Design the housing of a 50-way latching ribbon connector; 1,000 a year, rack air, 5 to 50 °C. Datum: its centre, on the circuit board.

- **Pin strip, from below:** 2 x 25 posts, 0.64 mm square, 2.54 mm grid, tops at 13.5; bar 63.5 x 5 x 1.5 on the board. The housing must grip it.
- **Plug, from above:** 68 x 6 mm, seats at height 7.5. Keys 4 mm wide on one side at x = ±11.43. Its ribbon leaves sideways, 6.5 above the seat.
- **Two levers:** on 1.5 x 8 pins, whose grooved half grips the housing on one side, at x = ±36.48, height 10; they open 25° outwards and need both stops. From the pivot: body 3.6 wide; heel only 2.4 wide, outer corner 4.1 outboard and 3.5 below; sole 8.3 below; toe 1.5 wide, reaching 9.5 inboard between the posts; lugs 5 wide, outer corner 1.6 outboard and 4.1 up; sprung-in pips 5.7 across, 5.6 up, 0.4 inboard.
- **Loads:** plug pushed with 75 N, pulled with 100 N.

The housing must guide a plug, grip a pin strip and act as the spring for two levers. Glass-filled PBT, injection moulded, does all three in one piece. It has 0.6° draft, and two slides form the pivot holes and pip windows.

The plug lands on a floor at 7.5 mm, and the walls end at 14 mm so that the ribbon passes over them. The mouth flares to lead the plug in. Solid plastic under the floor would sink, so it is cored to 1.6 mm. Four cross webs stop the strip's bar. The posts measure 0.905 mm across corners and bite into 0.8 mm round holes.

End towers rise to 17.5 mm round the levers. Slits 1 mm wide part their cheeks from the long walls, so the cheeks can spread 0.17 mm each as the pips pass. Wells stop the levers' soles when shut. Pockets 6.4 mm long stop their lugs at 25°.

The part in FreeCAD (millimetres):

```python
"""Ribbon header 50."""

import math

import FreeCAD as App
import Part
from FreeCAD import Vector

GRID = 2.54
RIB_END, RIB_W, RIB_H, RIB_TOWER_H, RIB_RAMP, RIB_CHAMFER = 10.65, 8.7, 14, 17.5, 1.2, 0.3
RIB_CAVITY_END = 3.75
RIB_CAVITY_W = 6.3
RIB_PIN = 0.64
RIB_KEY_W, RIB_KEY_Z, RIB_KEYS = 4.2, 7.8, {50: (-11.43, 11.43), 26: (0,)}
RIB_MARK, RIB_MARK_DEPTH, RIB_SLIT_W, RIB_SLIT_Z = 1.6, 0.15, 1, 11
RIB_FLOOR, RIB_LEAD, RIB_LEAD_H = 7.5, (1, 0.45), 1.2  # the mouth flares at its ends and sides
DRAFT, SHUT_OFF, RIB_FLOOR_T, RIB_FLOOR_R = 0.6, 3, 1.6, 0.3
RIB_HOLLOW_W, RIB_HOLLOW_R, RIB_WEB_T, RIB_WEB_PITCH = 5.9, 0.7, 0.9, 5 * GRID
BAR_H = 1.5
BAR_PLAY = 0.25
POST_HOLE = 0.8
POST_LEAD = 0.2
PIVOT_END, PIVOT_Z, PIVOT_D = 6, 10, 1.5
LEVER_W, LEVER_GRIP_W, LEVER_SLOT_L, LEVER_STEP_Z, LEVER_SILL_Z, LEVER_PLAY = 2.4, 3.6, 10.4, -1.5, -5.6, 0.15
SOLE_Z = -8.3
TOE_SLOT_L = 6
WELL_L = 7.5
POCKET_L = 6.4
POCKET_Z = 2.8
LUG_W = 5
WINDOW, WINDOW_R, WINDOW_X, WINDOW_Z = (1.5, 2), 0.3, -0.6, 5.6
PIVOT_WINDOW, PIVOT_WINDOW_DEPTH = (2, 2.6), 0.6


def spaced(count, pitch):
    return [(k - (count - 1) / 2) * pitch for k in range(count)]


def along_x(count, pitch):
    return [(x, 0) for x in spaced(count, pitch)]


def length(n, pitch, end):
    """Length over two rows of n contacts in all, with `end` more at each end."""
    return (n / 2 - 1) * pitch + 2 * end


def ribbon_pins(n):
    return [(x, y) for x in spaced(n // 2, GRID) for y in spaced(2, GRID)]


def slope(height, angle):
    """Sideways run of a face that leans by `angle` over `height`."""
    return height * math.tan(math.radians(angle))


def flared_box(size, z, height, grow, place=(0, 0)):
    """Box from z upwards whose sides move out by `grow` in x and y at the top."""
    x, y = place
    wires = []
    for level, dx, dy in ((z, 0, 0), (z + height, grow[0], grow[1])):
        a, b = size[0] / 2 + dx, size[1] / 2 + dy
        corners = [(-a, -b), (a, -b), (a, b), (-a, b), (-a, -b)]
        wires.append(Part.makePolygon([Vector(x + u, y + v, level) for u, v in corners]))
    return Part.makeLoft(wires, True, True)


def side_prism(points, y, depth):
    """Prism over a polygon of (x, z) points, from y along +y."""
    corners = [Vector(x, y, z) for x, z in points]
    return Part.Face(Part.makePolygon(corners + corners[:1])).extrude(Vector(0, depth, 0))


def rounded_window(size, x, y, z, depth):
    """Block along +y with rounded corners, centred on x and z."""
    wide, high = size
    block = Part.makeBox(wide, depth, high, Vector(x - wide / 2, y, z - high / 2))
    return block.makeFillet(WINDOW_R, [e for e in block.Edges if e.BoundBox.YLength > depth / 2])


def ribbon_hollow(n):
    """Cored room under the header's floor, with cross webs and a lead-in for each post."""
    long = length(n, GRID, GRID / 2 + BAR_PLAY) + 2 * slope(BAR_H, SHUT_OFF)
    high = RIB_FLOOR - RIB_FLOOR_T

    foot, top = RIB_HOLLOW_W / 2, RIB_HOLLOW_W / 2 - slope(high, DRAFT)
    section = [(-foot, 0), (foot, 0), (top, high), (-top, high), (-foot, 0)]
    wire = Part.makePolygon([Vector(-long, y, z) for y, z in section])
    hollow = Part.Face(wire).extrude(Vector(2 * long, 0, 0))
    hollow = hollow.makeFillet(RIB_HOLLOW_R, [e for e in hollow.Edges
                                              if e.CenterOfMass.z > high - 0.01 and e.BoundBox.XLength > long])

    foot, top = long / 2, long / 2 - slope(high, SHUT_OFF)
    side = side_prism([(-foot, 0), (foot, 0), (top, high), (-top, high)], -RIB_W, 2 * RIB_W)
    root, tip = RIB_WEB_T / 2, RIB_WEB_T / 2 - slope(high - BAR_H, DRAFT)
    webs = [side_prism([(x - tip, BAR_H), (x + tip, BAR_H), (x + root, high), (x - root, high)], -RIB_W, 2 * RIB_W)
            for x in spaced(n // 12, RIB_WEB_PITCH)]
    hollow = hollow.common(side.cut(webs))

    leads = [Part.makeCone(POST_HOLE / 2 + POST_LEAD, POST_HOLE / 2, 2 * POST_LEAD, Vector(x, y, high))
             for x, y in ribbon_pins(n)]
    return hollow.multiFuse(leads)


n = 50
windows = True

cavity, span = length(n, GRID, RIB_CAVITY_END), length(n, GRID, PIVOT_END)
walls, well_w, pivots = cavity - 4 * RIB_RAMP, LEVER_GRIP_W + 2 * LEVER_PLAY, along_x(2, span)
# Key slots, slits that free the towers, toe slots, wells, stepped lever slots, pockets: floor, places, size
rooms = [(RIB_KEY_Z, [(x, -RIB_W / 2) for x in RIB_KEYS[n]], (RIB_KEY_W, RIB_CAVITY_W)),
         (RIB_SLIT_Z, along_x(2, walls - RIB_SLIT_W), (RIB_SLIT_W, RIB_W)),
         (PIVOT_Z + SOLE_Z, along_x(2, length(n, GRID, -GRID / 2)), (TOE_SLOT_L, GRID - RIB_PIN)),
         (PIVOT_Z + SOLE_Z, along_x(2, span - LEVER_SLOT_L + WELL_L), (WELL_L, well_w)),
         (PIVOT_Z + LEVER_SILL_Z, pivots, (LEVER_SLOT_L, LEVER_W + 2 * LEVER_PLAY)),
         (PIVOT_Z + LEVER_STEP_Z, pivots, (LEVER_SLOT_L, well_w + 2 * slope(LEVER_STEP_Z - SOLE_Z, DRAFT))),
         (PIVOT_Z + POCKET_Z, pivots, (POCKET_L, LUG_W + 2 * LEVER_PLAY))]
draft = slope(RIB_TOWER_H, DRAFT)

header = flared_box((length(n, GRID, RIB_END), RIB_W), 0, RIB_TOWER_H, (-draft, -draft))
header = header.makeChamfer(RIB_CHAMFER, [e for e in header.Edges if e.CenterOfMass.z > RIB_TOWER_H - 0.01])

# the walls drop between the end towers
top, foot = walls / 2 + RIB_RAMP, walls / 2
header = header.cut(side_prism([(-foot, RIB_H), (foot, RIB_H), (top, RIB_TOWER_H), (-top, RIB_TOWER_H)],
                               -RIB_W, 2 * RIB_W))

# plug cavity
header = header.cut(flared_box((cavity, RIB_CAVITY_W), RIB_FLOOR, RIB_TOWER_H, (draft, draft)))
header = header.makeFillet(RIB_FLOOR_R, [e for e in header.Edges
                                         if abs(e.CenterOfMass.z - RIB_FLOOR) < 0.01
                                         and e.BoundBox.XLength > cavity / 2])

for z, places, size in rooms:
    header = header.cut([flared_box(size, z, RIB_TOWER_H, (draft, draft), place) for place in places])

for long, rim in ((walls - 2 * RIB_SLIT_W, RIB_H), (cavity, RIB_TOWER_H)):  # lead-in for the plug
    header = header.cut(flared_box((long, RIB_CAVITY_W), rim - RIB_LEAD_H, RIB_LEAD_H, RIB_LEAD))

header = header.cut(ribbon_hollow(n))
header = header.cut([Part.makeCylinder(POST_HOLE / 2, RIB_FLOOR, Vector(x, y, 0)) for x, y in ribbon_pins(n)])

# arrow at pin 1
x, z = ribbon_pins(n)[0][0] + RIB_MARK, RIB_H - RIB_MARK / 3
half = RIB_MARK * math.cos(math.radians(30))
header = header.cut(side_prism([(x, z - RIB_MARK), (x + half, z + RIB_MARK / 2), (x - half, z + RIB_MARK / 2)],
                               -RIB_W / 2, RIB_MARK_DEPTH + slope(RIB_H, DRAFT)))

if windows:
    openings = [Part.makeCylinder(PIVOT_D / 2, 2 * RIB_W, Vector(x, -RIB_W, PIVOT_Z), Vector(0, 1, 0))
                for x in spaced(2, span)]
    openings += [rounded_window(WINDOW, x, -RIB_W, PIVOT_Z + WINDOW_Z, 2 * RIB_W)
                 for x in spaced(2, span + 2 * WINDOW_X)]
    header = header.cut(openings)
    header = header.cut([rounded_window(PIVOT_WINDOW, x, y - PIVOT_WINDOW_DEPTH, PIVOT_Z, 2 * PIVOT_WINDOW_DEPTH)
                         for y in spaced(2, RIB_W) for x in spaced(2, span)])

result = header.removeSplitter()
Part.show(result)
```
